- Upper anchor of the fold pivot on a drone's arm, and one of the faces whose friction holds the folded arm.
- Datum: the hinge's mid-plane, on the pivot axis; heights upward.
- It sits in a nylon lug from 17.5 to 24.5, bored 11 mm, with a 13.2 mm recess down to 23.8.
- The arm's nylon knuckle, 14 mm across with a 7 mm bore, turns under it; its top is at 16.
- The pivot pin comes from below. Its 6.94 mm shank ends in a shoulder at 18.5, then M5 thread runs to 24.5.
- Springs on the pin clamp knuckle and nut together with 720 N.
- It must not turn when the pin is tightened or the arm swings. Outdoors. 12,000 a year.

Thread, pilot bore and friction face must all run true to one axis, so I turn it from brass C360 bar, which cuts cleanly and doesn't rust. All but the flange's outer face comes from one chucking.

The body is knurled 0.3 mm over the lug's 11 mm bore and pressed in hot, so that the nylon fills the knurl and keeps it from turning. A knurl only 0.05 mm over the bore isn't enough: its ridges bite 0.025 mm a side, and in wet nylon the bore can grow by 0.3%, or 0.03 mm, which leaves about 0.01 mm a side. Mine bite 0.15 mm a side, and keep about 0.13 mm. The knurl ends 0.5 mm above the lug's underside, to keep melted nylon within the lug, and a plain 10.9 mm nose below it guides the nut into the bore. A 13 mm flange, 1 mm thick, stops it at the right depth as it is pressed in. The nut is 8.8 mm long and ends 1.5 mm below the lug, so the knuckle rubs on brass and never on the lug. That ring has about 45 mm², so 720 N presses with 16 MPa.

From below, a 7 mm counterbore 2.5 mm deep takes the pin's shank and gives its shoulder a seat. A short relief clears the run-out of the pin's thread, and 5.5 mm of M5 follows.

The part in CadQuery (millimetres):

```python
"""Pivot nut, drawn upside down: it stands on its flange, whose outer face (z = 0) lies at 24.8 in the hinge. Its far end, at 16 there, is one of the knuckle's two friction faces."""

import cadquery as cq

KNUCKLE_H = 32
NUT_D, NUT_FLANGE, NUT_FACE, NUT_PRESS = 11, (13, 1), 24.8, 0.3   # knurled, drawn over its ridges, and pressed hot into the upper lug
NUT_KNURL, NUT_NOSE = 6.8, 10.9   # where the knurl ends, within the lug, and the plain nose that guides the nut into the bore
NUT_M = 5
NUT_PILOT = 2.5
NUT_RELIEF = (5.1, 0.8)
NUT_L = NUT_FACE - KNUCKLE_H / 2
NUT_THREAD = NUT_L - NUT_PILOT - NUT_RELIEF[1]
PIN_D = 7

(flange, t), body, nose = NUT_FLANGE, (NUT_D + NUT_PRESS) / 2, NUT_NOSE / 2
nut = (
    cq.Workplane("XZ")
    .polyline([(NUT_M / 2, 0), (flange / 2, 0), (flange / 2, t), (body, t), (body, NUT_KNURL - 0.2), (nose, NUT_KNURL), (nose, NUT_L - 0.5), (nose - 0.3, NUT_L), (NUT_M / 2, NUT_L)])
    .close()
    .revolve(360, (0, 0), (0, 1))
    .faces(">Z")
    .workplane(origin=(0, 0, NUT_L))
    .cboreHole(NUT_RELIEF[0], PIN_D, NUT_PILOT, depth=NUT_L - NUT_THREAD)
)

result = nut
```
